- Job: hold two swivel castors at the right height under the front of a floor-cleaning robot.
- Datum: midway between the castors, on top of their plates; x to the right, y forward. Millimetres.
- Castors: pivots at x = ±75; wheels trail the pivots by 30; plates 77 × 67; each has four M8 bolts from below, 61.5 apart in x and 51.5 in y.
- Robot's floor plate: mild steel, 3 thick, underside 71 above the datum. A drain window ends at y = -43 and must stay open.
- Two bumper stays of 2 mm steel: their upright flanges face inward at x = ±130, reach back to y = 40 just under the floor plate, slope forward by 2 in every 15 below that, and need support there.
- Load: up to 400 N on one castor in a hard stop.
- Wet surroundings.
- One per robot, 200 a year.

Two castors, a floor plate and two stays all meet here, so one wide channel is simpler than two separate brackets. It is cut and folded from 4 mm S235, which welds to its steel neighbours, and is powder-coated.

Its outside width of 260 mm puts the legs against the stays' flanges. It is 84 mm long: the front edge at y = 42 overlaps the stays by 2 mm just under the floor plate and by nothing 15 mm lower, which gives a weld 15 mm long, and the rear edge leaves the drain window free.

A wheel that swings toward the middle brings its load to x = 45. Taken as a simple beam of 256 mm with 400 N there, the web sees 400 × 83 × 173 / 256 = 22,400 N mm. Across the bolt holes 63 mm of width remains: 22,400 / (63 × 4² / 6) = 133 MPa, against a yield of 235 MPa.

The eight 10.5 mm holes seat M8 weld nuts, so castors are changed from below with one key. The outer holes end 10 mm short of the bends, 2.5 times the sheet's thickness, so all eight are cut with the blank, before folding.

The model, in build123d:

```python
"""Castor bridge. Origin between the castors, on the underside."""

from build123d import *

BEND_R = {0.8: 1, 1.5: 2, 2: 2.5, 3: 4, 4: 5}  # inside radius by sheet thickness
BASE_Z = 171
CASTOR_X = 75
CASTOR_H = 100
CASTOR_HOLES = (61.5, 51.5)
BRIDGE_T, BRIDGE_SPAN, BRIDGE_L = 4, 256, 84
SIDES = (-1, 1)


def bent(plane, points, t, radius=None):
    """Section of a sheet whose middle follows the points."""
    with BuildLine() as middle:
        FilletPolyline(points, radius=radius or BEND_R[t] + t / 2)
    with BuildSketch(plane) as section:
        add(middle.line)
        trace(line_width=t)
    return section.sketch


WELD_NUTS = {5: (10, 4, 7), 6: (11, 5, 8), 8: (14, 6.5, 10.5)}  # DIN 929: across flats, high, hole in the sheet


def channel(span, height, t):
    """Middle line of a U that stands on z = 0."""
    return [(-span / 2, height), (-span / 2, t / 2), (span / 2, t / 2), (span / 2, height)]


CASTOR_BOLTS = [(k * CASTOR_X + i * CASTOR_HOLES[0] / 2, j * CASTOR_HOLES[1] / 2) for k in SIDES for i in SIDES for j in SIDES]

with BuildPart() as bridge:
    extrude(bent(Plane.XZ, channel(BRIDGE_SPAN, BASE_Z - CASTOR_H, BRIDGE_T), BRIDGE_T), BRIDGE_L / 2, both=True)
    with Locations(CASTOR_BOLTS):
        Cylinder(WELD_NUTS[8][2] / 2, 12, mode=Mode.SUBTRACT)

result = bridge.part
```
